This bowl hangs under each stage of a compressed-air filter regulator and collects liquid. Depths are below the port axis.

- Body: Ø57.6 seal bore from 23 to 28 mm, for a 53 × 2 O-ring. Six gaps, 15.5 mm wide, lead to a 45° ledge, Ø60.8 at 37.5 mm and Ø65.8 at 35 mm, with a roof at 30.5 mm. A 30° turn locks the bowl. Above the seal bore, a ring-shaped hollow of Ø56 outside leaves room over the bowl's rim up to 15.4 mm.
- Guard around it: bore Ø56.2 at the rim, Ø54.4 near its floor at 133.5 mm. Six rim notches, 14.9 mm wide and down to 40.5 mm, turn the bowl.
- Drain: Ø8 shank with a 5.5 × 1.5 O-ring; its nut seats at 128 mm.
- Element carrier: Ø49.5 ring, its flange resting at 24 mm. Two 8 mm tabs, left and right, have barbs to Ø51 that catch upward at 21.2 mm. The flange is cut away over 15.5 mm at each tab.

Hold 50 cm³ below 88.5 mm, with the level visible. Pressure 1.0 MPa, proof 1.5 MPa, −5 to 60 °C. 120,000 a year.

The level must show through a wall that holds pressure, so the bowl is injection-moulded in clear polycarbonate. The 3 mm wall carries 1.5 × 24.9 / 3 = 12.5 MPa of hoop stress at proof. About 65 cm³ fits below the 88.5 mm line.

At 1 MPa the thrust is π × 28.8² = 2.6 kN. Six lugs carry it on 45° undersides that match the ledge and lead the force into the wall. They bear on about 148 mm², or 18 MPa. Both ends of each lug are ramped, so it rides onto the ledge as the bowl turns. Two small blind holes core out each lug.

The O-ring groove is 1.7 mm deep to the body's bore, which squeezes the 2 mm cord. Two ears on the rim have 9 mm windows for the carrier's barbs, so the element comes down with the bowl. Slides form the groove and the windows.

A boss under the floor reaches the guard, so the drain nut clamps solid material. Its Ø8.2 hole takes the shank.

The part in build123d (millimetres):

```python
"""Bowl."""

from math import cos, radians, sin
from build123d import *

MODULE_W = 70
FACE_X = MODULE_W / 2
LUGS = 6
GAP_W = 15.6
LUG_TOP = -31
TWIST, LUG_W = 180 / LUGS, GAP_W - 0.8
MOUTH_R, GROOVE_R, LEDGE_Z = 30.4, 32.9, -37.5  # the body's mouth and bayonet groove, over a 45 deg ledge
SEAL_R = 28.8
GUARD_T = 1.8
GUARD_BOTTOM = -135.3
BOWL_R, BOWL_BORE, BOWL_FLOOR, BOWL_HEEL = 27.9, 24.9, -128, 16
BOWL_TOP, BOWL_RING_Z, BOWL_GLAND, BOWL_GLAND_W = -24, -26.5, 27.1, 2.6
RIM_R = 27.3
TAB_W = 8
CATCH_Z = -21.2
EAR_W, EAR_TOP = 15, -18.5  # on the bowl's rim, with a window for each barb
SHANK_R = 4
CUT, KEEP = Mode.SUBTRACT, Mode.INTERSECT


def polar(radius, degrees):
    return radius * cos(radians(degrees)), radius * sin(radians(degrees))


def both_sides(points):
    return points + [(-x, *rest) for x, *rest in reversed(points) if x]


def outline(points):
    """A closed outline; a third number rounds that corner."""
    with BuildSketch() as sketch:
        Polygon(*[p[:2] for p in points], align=None)
        for x, y, radius in (p for p in points if len(p) == 3):
            fillet(sketch.vertices().sort_by_distance((x, y, 0))[0], radius)
    return sketch.sketch


def turned(points, mode=Mode.ADD, at=Pos(), arc=360):
    """Revolves (radius, height) points about the Z axis of a place."""
    return revolve(at * (Plane.XZ * outline(points)), Axis.Z.located(at), arc, mode=mode)


def ring(inner, outer, z0, z1, mode=Mode.ADD, at=Pos()):
    return turned([(inner, z0), (outer, z0), (outer, z1), (inner, z1)], mode, at)


def across(z0, width0, z1, width1, mode):
    """Keeps or cuts a tapered band along the port axis."""
    extrude(Plane.YZ * outline(both_sides([(width0 / 2, z0), (width1 / 2, z1)])), FACE_X, both=True, mode=mode)


LUG_HOLES, LUG_HOLE_Z = [Pos(polar(29.9, angle)) for angle in (-5, 5)], LUG_TOP - 4  # core a lug out


def bowl_lug():
    """A bayonet lug: its conical underside leads the thrust straight into the wall, and is ramped at both ends"""
    tip, root, half = GROOVE_R - 0.25, BOWL_R - 0.1, LUG_W / 2
    slope = Plane.YZ.offset(MOUTH_R).shift_origin((MOUTH_R, 0, LEDGE_Z))
    with BuildPart() as lug:
        turned([(BOWL_GLAND, LUG_TOP), (tip + 0.05, LUG_TOP), (tip, LEDGE_Z + tip - MOUTH_R), (root, LEDGE_Z + root - MOUTH_R, 3),
                (root - 0.2, LEDGE_Z - 5), (BOWL_GLAND, LEDGE_Z - 5)], at=Rot(Z=-TWIST), arc=2 * TWIST)
        extrude(slope * outline(both_sides([(half - 5, -2), (half - 0.1, 1.9), (half + 0.05, 13)])), 10, dir=(1, 0, 1), both=True, mode=KEEP)
        for place in LUG_HOLES:
            turned([(0, LUG_TOP), (1.1, LUG_TOP), (1, LUG_HOLE_Z, 0.9), (0, LUG_HOLE_Z)], CUT, place)
    return lug.part


def bowl_ears():
    with BuildPart() as ears:
        turned([(BOWL_BORE, BOWL_TOP), (RIM_R, BOWL_TOP), (RIM_R - 0.1, EAR_TOP), (BOWL_BORE + 0.06, EAR_TOP, 0.6)])
        across(BOWL_TOP, EAR_W, EAR_TOP, EAR_W - 1, KEEP)
        across(BOWL_TOP, TAB_W + 1, CATCH_Z + 0.2, TAB_W + 1, CUT)
    return ears.part


hole, foot, wall, land = SHANK_R + 0.1, GUARD_BOTTOM + GUARD_T, BOWL_R - BOWL_BORE, SEAL_R - 0.15
with BuildPart() as bowl:
    turned([(BOWL_BORE, BOWL_TOP), (land, BOWL_TOP, 0.4), (land, LUG_TOP), (BOWL_R, LUG_TOP - 1),
            (BOWL_R - 0.9, BOWL_FLOOR - wall, BOWL_HEEL + wall), (6.6, BOWL_FLOOR - wall, 0.6), (6.5, foot),
            (hole + 0.4, foot), (hole, foot + 1.2), (hole, BOWL_FLOOR), (BOWL_BORE - 0.95, BOWL_FLOOR, BOWL_HEEL)])
    ring(BOWL_GLAND, SEAL_R, BOWL_RING_Z - BOWL_GLAND_W / 2, BOWL_RING_Z + BOWL_GLAND_W / 2, CUT)
    add([bowl_ears(), *[place * bowl_lug() for place in PolarLocations(0, LUGS)]])

result = bowl.part
```
